A benchtop instrument needs a cover for one side of its steel chassis, curving under at the bottom. In mm: x outward from the machine's middle, y forward from the rear face, z up from the bench.

- Outer side flush with the front cover's, at x 165. That cover's rim lies in the sloping plane y + z = 564.5.
- Rear panel: reaches x 151.75 and, in the middle, down to z 18.25, with 17.75 mm corners; its lower edge is an arc that rises 4.5 by x 151.75. Below that, its lip ends at x 122.75.
- A removable module above starts at z 184.5.
- Chassis wall: outer face at x 142. Keyholes at y 42, z 84 and y 432, z 60 are 9 wide and lead 8 forward into 4.8 slots. Plain 3.9 holes at y 50, z 165 and y 335, z 145 are reached only from inside.
- No screw heads outside; wiped with 70% ethanol.
- Flammability V-0, as mains parts are near.
- 3,000 a year.

The cover is a large curved skin with fixings only on its inside, which suits injection moulding. I use PC-ABS V0 with 3 mm walls.

The side turns under with a 40 mm radius and stops at x 123, where the curve has run out nearly level. The mould can therefore open sideways without an undercut. At the rear the skin bevels inward over 8 mm to frame the rear panel. Joints to the panel, the front cover and the module are about 0.5 mm, so the parts don't rub.

Four bosses, 8 mm thick at the root, reach 20 mm from the skin to the chassis wall. They taper by 1° and are cored at 2.8 mm. Coring alone wouldn't keep sink marks off the outside: the boss wall is 2.8 mm at the root, where about 1.8 mm (60% of the skin) is usual. It can't be that thin, as a 3.5 mm screw needs a boss about 7 mm thick at the tip, and the taper adds to that. So I thin the skin instead: the cores run 1 mm into it, and a groove 1 mm deep and 2 mm wide surrounds each root. The largest ball that fits inside the plastic there is then 3.0 mm across, no more than the skin's thickness. With no groove, and cores that stop at the skin, it would be 3.6 mm.

Two bosses take shouldered studs. These enter the keyholes, and the cover slides 8 mm forward and hangs there, so both hands are free. The other two take screws from inside the chassis, which stop it sliding back. The outside stays smooth for wiping.

CAD program (FreeCAD, mm):

```python
"""Side cover right."""

import FreeCAD as App
import Part
from FreeCAD import Vector
from math import asin, cos, pi, radians, sin, sqrt, tan

X, Y, Z = Vector(1, 0, 0), Vector(0, 1, 0), Vector(0, 0, 1)
HALF, BOTTOM, SEAM, WALL, GAP = 165, 4, 184, 3, 0.5
CROWN, CORNER, BEVEL, SPLIT_X = 3.5, 40, 8, 123
PANEL = (152, 18, 4.5, 18)  # half width, lower edge, crown, corner radius
COVER_SCREWS = [(50, 165), (335, 145)]
COVER_HOOKS = [(50, 84), (440, 60)]
SIDE = 142
RELIEF = (2, 1)  # groove around each boss's root, against sink marks: width, depth
FRONT = App.Placement(Vector(0, 568, 13.5), App.Rotation(Z, Y + Z))
CAP = 12


def block(xs, ys, zs):
    size = [abs(b - a) for a, b in (xs, ys, zs)]
    return Part.makeBox(*size, Vector(min(xs), min(ys), min(zs)))


def pegs(points, way, d, length, draft):
    tip = d / 2 - length * tan(radians(draft))
    return [Part.makeCone(d / 2, tip, length, Vector(*p), way) for p in points]


def bowl(y, half, low, crown, r):
    """The base's outline seen from the rear, running on above the seam."""
    top = SEAM + 20
    radius = (half**2 + crown**2) / (2 * crown)  # of the crowned bottom
    cx = half - r
    cz = low + radius - sqrt((radius - r) ** 2 - cx**2)
    end = asin(cx / (radius - r))  # corner arc's lower end, from straight down
    mid = (end + pi / 2) / 2

    def corner(side, angle):
        return Vector(side * (cx + r * sin(angle)), y, cz - r * cos(angle))

    right_top, left_top = Vector(half, y, top), Vector(-half, y, top)
    right, left = Vector(half, y, cz), Vector(-half, y, cz)
    curves = [
        Part.LineSegment(right_top, right),
        Part.Arc(right, corner(1, mid), corner(1, end)),
        Part.Arc(corner(1, end), Vector(0, y, low), corner(-1, end)),
        Part.Arc(corner(-1, end), corner(-1, mid), left),
        Part.LineSegment(left, left_top),
        Part.LineSegment(left_top, right_top),
    ]
    return Part.Wire([c.toShape() for c in curves])


def panel_outline(y, grow=0):
    half, low, crown, r = PANEL
    return bowl(y, half + grow, low - grow, crown, r + grow)


def hull(inset):
    """The base's solid body, so far under its skin."""
    section = bowl(BEVEL + 0.4 * inset, HALF - inset, BOTTOM + inset, CROWN, CORNER - inset)
    front = Part.makeLoft([panel_outline(inset), section], True, True)
    return front.fuse(Part.Face(section).extrude(Y * 600))


def make_side_cover_right():
    part = hull(0).cut(hull(WALL))
    part = part.common(block((SPLIT_X + GAP / 2, 200), (-1, 600), (0, SEAM)))
    part = part.cut(Part.Face(panel_outline(-1, GAP / 2)).extrude(Y * 20))

    # everything in front of the sloping cap's joint goes
    joint = FRONT * App.Placement(Vector(0, 0, -CAP - GAP), App.Rotation())
    beyond = block((-400, 400), (-400, 400), (0, 800))
    part = part.cut(beyond.transformed(joint.toMatrix()))

    points = COVER_SCREWS + COVER_HOOKS
    groove, depth = RELIEF
    root = HALF - WALL + depth  # the groove's floor, where the cores end too
    length = root - SIDE
    part = part.cut(pegs([(HALF - WALL, *p) for p in points], X, 8 + 2 * groove, depth, 1))
    part = part.fuse(pegs([(root, *p) for p in points], X * -1, 8, length, 1))
    part = part.removeSplitter()
    return part.cut(pegs([(SIDE, *p) for p in points], X, 2.8, length, 0.5))


result = make_side_cover_right()
Part.show(result)
```
